- Four of these carry an overhead crane along its runway. Their flanges alone keep it on the rails.
- Rail: head 51 wide. The span may be 5 mm out either way, and the crane can run slightly askew.
- Axle: centre 125 above the rail's top, seat Ø70.09, with a key 20 wide and 90 long that stands 4.5 proud. A collar and a spacer, both Ø75, hold the hub between faces 114 apart.
- Room: 134 between the bearing housings; the opening in the carriage's floor is 326 × 140.
- Load: 43 kN at most, with the loaded hoist at its end stop.
- Drive: 200 N m on two of the wheels, 300 N m at starting; up to 30 m/min.
- Dusty, dry hall, no lubrication on the rail.
- 1,200 a year.

The axle's height fixes the tread at Ø250. Under 43 kN it sees 43,000/(250 × 51) = 3.4 N/mm² of projected area. GJS-600 is hard enough to wear slowly on a dry rail, and tough enough for flanges that knock against it. Sand casting needs only a pattern and a core box for a shape like this. The box makes the ring core that forms the groove between the flanges, which would otherwise lock the pattern in the sand.

Between the flanges the tread is 70 wide, which leaves 9.5 mm each side of the rail for errors of span and skewing. The flanges stand 23 mm high and thicken from 18 at the rim to 22 at the root, where the side force bends them most.

A hollow 35 mm deep in each side leaves a 44 mm web and saves about 9.5 kg. Its walls slope, so the pattern draws. The hub keeps the full 114 mm and so supports the whole key.

The Ø70 bore is a press fit of 0.09 mm. It is finished in one chucking with the tread, so that the wheel runs true. The keyway, 4.9 deep, clears the key's top.

CAD program (OpenSCAD, mm):

```openscad
// Bridge wheel, lying on its side: the axle runs along z, and the origin is the wheel's middle.

$fn = 180;

WHEEL_D = 250;
WHEEL_FLANGE_D = 296;
WHEEL_W = 114;
TREAD_W = 70;  // for a P24 rail, head 51 wide
AXLE_D = 70;
AXLE_KEY = [20, 12, 90, 7.5, 4.9];  // DIN 6885: width, height, length, depth in shaft, in hub
KEY_R = 0.5;
ARC_STEP = 10;  // degrees per segment of a rounded corner
eps = 0.01;

// The arc that rounds corner p, between its neighbours a and b.
function rounded(a, p, b, radius) =
    let (
        u = (a - p) / norm(a - p),
        v = (b - p) / norm(b - p),
        angle = acos(u * v),
        centre = p + (u + v) / norm(u + v) * radius / sin(angle / 2),
        first = p + u * radius / tan(angle / 2) - centre,
        start = atan2(first[1], first[0]),
        sweep = (180 - angle) * sign(cross(p - a, b - p)),
        steps = ceil(abs(sweep) / ARC_STEP)
    )
    [for (i = [0 : steps])
        centre + radius * [cos(start + sweep * i / steps), sin(start + sweep * i / steps)]];

function xy(p) = [p[0], p[1]];

// A polygon; a third number rounds that corner.
module outline(points) {
    n = len(points);
    polygon([for (i = [0 : n - 1])
        each len(points[i]) == 3
            ? rounded(xy(points[(i + n - 1) % n]), xy(points[i]), xy(points[(i + 1) % n]), points[i][2])
            : [points[i]]]);
}

module keyway(key, d, start, end) {
    floor_x = d / 2 + key[4];
    half = key[0] / 2;
    translate([0, 0, start - eps])
        linear_extrude(end - start + 2 * eps)
            outline([[0, -half], [floor_x, -half, KEY_R], [floor_x, half, KEY_R], [0, half]]);
}

// The cast hollow in each side of the wheel, with its draft.
wheel_recess = [[58, WHEEL_W / 2], [62, 22, 8], [96, 22, 8], [102, WHEEL_W / 2]];

wheel_flange = [
    [WHEEL_FLANGE_D / 2, WHEEL_W / 2, 4],
    [WHEEL_FLANGE_D / 2, TREAD_W / 2 + 4, 5],
    [WHEEL_D / 2, TREAD_W / 2, 5]
];

// Half a section in [radius, z], from the bore over the upper side to the tread.
side = concat(
    [[AXLE_D / 2, WHEEL_W / 2 - 2], [AXLE_D / 2 + 1, WHEEL_W / 2]],
    wheel_recess,
    wheel_flange
);
other_side = [for (i = [len(side) - 1 : -1 : 0])
    let (p = side[i])
    len(p) == 3 ? [p[0], -p[1], p[2]] : [p[0], -p[1]]];

difference() {
    rotate_extrude()
        outline(concat(side, other_side));
    keyway(AXLE_KEY, AXLE_D, -WHEEL_W / 2, WHEEL_W / 2);
}
```
